Two rubber-covered battery leads, 6 mm across, run from a power socket along the floor of a boat motor's aluminium base, and they need a clamp that keeps the tug of the tilting drive away from the socket's terminals. Taking the point on the floor midway between the leads as datum, the leads lie 8 mm to each side, the 4 mm floor has M3 tapped holes 17 mm to each side, the socket's face is 21 mm behind, and a cable sleeve comes down to 15 mm above the floor when the drive is stowed. Spray and brackish water reach the place, and 3,000 clamps are needed a year.

The clamp has to grip two soft leads without cutting them, stay low and not corrode. A bridge of glass-filled nylon, 12 x 44 x 9 mm, does this with two M3 screws from above. With their 2.4 mm heads it stands 11.4 mm high, under the 15 allowed.

Each cable way is 5.4 mm high, so it squeezes a 6 mm lead by 0.6. It is 7.2 mm wide at the floor, which gives the flattened rubber somewhere to go. A pocket 6.6 mm deep hollows the middle, so each lead is pinched only under the two end walls, 2.4 mm thick, and the moulding has no thick lump there. Ways and pocket all open downward, so one core forms them and the mould needs no slides.

The part in build123d (millimetres):

```python
"""Lead clamp. A bridge that pinches the battery leads on the channel's floor."""

import math
from build123d import *

SIDES = (-1, 1)
CUT = Mode.SUBTRACT
INLET_POLES = 8
LEAD_CLAMP_Y = 17
LEAD_D = 6


def outline(corners, inset=0.0):
    """A closed wire through corners (x, y, radius), given anticlockwise, moved inward by inset."""
    points, arcs = [Vector(*c[:2]) for c in corners], []
    for k, p in enumerate(points):
        u, v = (p - points[k - 1]).normalized(), (points[(k + 1) % len(points)] - p).normalized()
        half = math.atan2(u.cross(v).Z, u.dot(v)) / 2
        inward, way = Vector(-u.Y - v.Y, u.X + v.X).normalized(), math.copysign(1, half)
        r = max(corners[k][2] - way * inset, 0.5) if len(corners[k]) > 2 and corners[k][2] else 0
        p, reach = p + inward * (inset / math.cos(half)), r * math.tan(abs(half))
        arcs.append((p - u * reach, p + inward * (way * r * (1 / math.cos(half) - 1)), p + v * reach))
    edges = []
    for (a, middle, b), after in zip(arcs, arcs[1:] + arcs[:1]):
        edges += [Edge.make_three_point_arc(a, middle, b)] * ((b - a).length > 1e-6) if a != b else []
        edges += [Edge.make_line(b, after[0])] if (after[0] - b).length > 1e-6 else []
    return Wire(edges)


def oblong(x0, x1, y0, y1, r=0):
    return [(x0, y0, r), (x1, y0, r), (x1, y1, r), (x0, y1, r)]


def prism(corners, z0, z1, draft=0.0, inset=0.0, at=Plane.XY):
    """The outline from z0 to z1, narrowing by draft degrees on the way."""
    first = at.offset(z0) * outline(corners, inset)
    if not draft:
        return Solid.extrude(Face(first), at.z_dir * (z1 - z0))
    return Solid.make_loft([first, at.offset(z1) * outline(corners, inset + abs(z1 - z0) * math.tan(math.radians(draft)))], ruled=True)


def peg(d, a, b, draft=0.0):
    """A round boss or hole from a, where it is d across, to b, narrowing by draft degrees on the way."""
    way = Vector(b) - Vector(a)
    if not draft:
        return Solid.make_cylinder(d / 2, way.length, Plane(a, z_dir=way))
    return Solid.make_cone(d / 2, d / 2 - way.length * math.tan(math.radians(draft)), way.length, Plane(a, z_dir=way))


def upright(d, at, z0, z1, draft=0.0):
    return peg(d, (*at, z0), (*at, z1), draft)


def lead_ways():
    return [prism(oblong(-9, 9, s * INLET_POLES - 3.6, s * INLET_POLES + 3.6), 0, LEAD_D - 0.6, 3) for s in SIDES]


plan = oblong(-6, 6, -LEAD_CLAMP_Y - 5, LEAD_CLAMP_Y + 5, 4)
with BuildPart() as part:
    add(prism(plan, 0, 9, 2))
    add(prism(oblong(-3.6, 3.6, 4 - LEAD_CLAMP_Y, LEAD_CLAMP_Y - 4, 1), 0, 6.6, 2), mode=CUT)
    add(lead_ways(), mode=CUT)
    add([upright(3.4, (0, s * LEAD_CLAMP_Y), 0, 9, -1) for s in SIDES], mode=CUT)

result = part.part
```
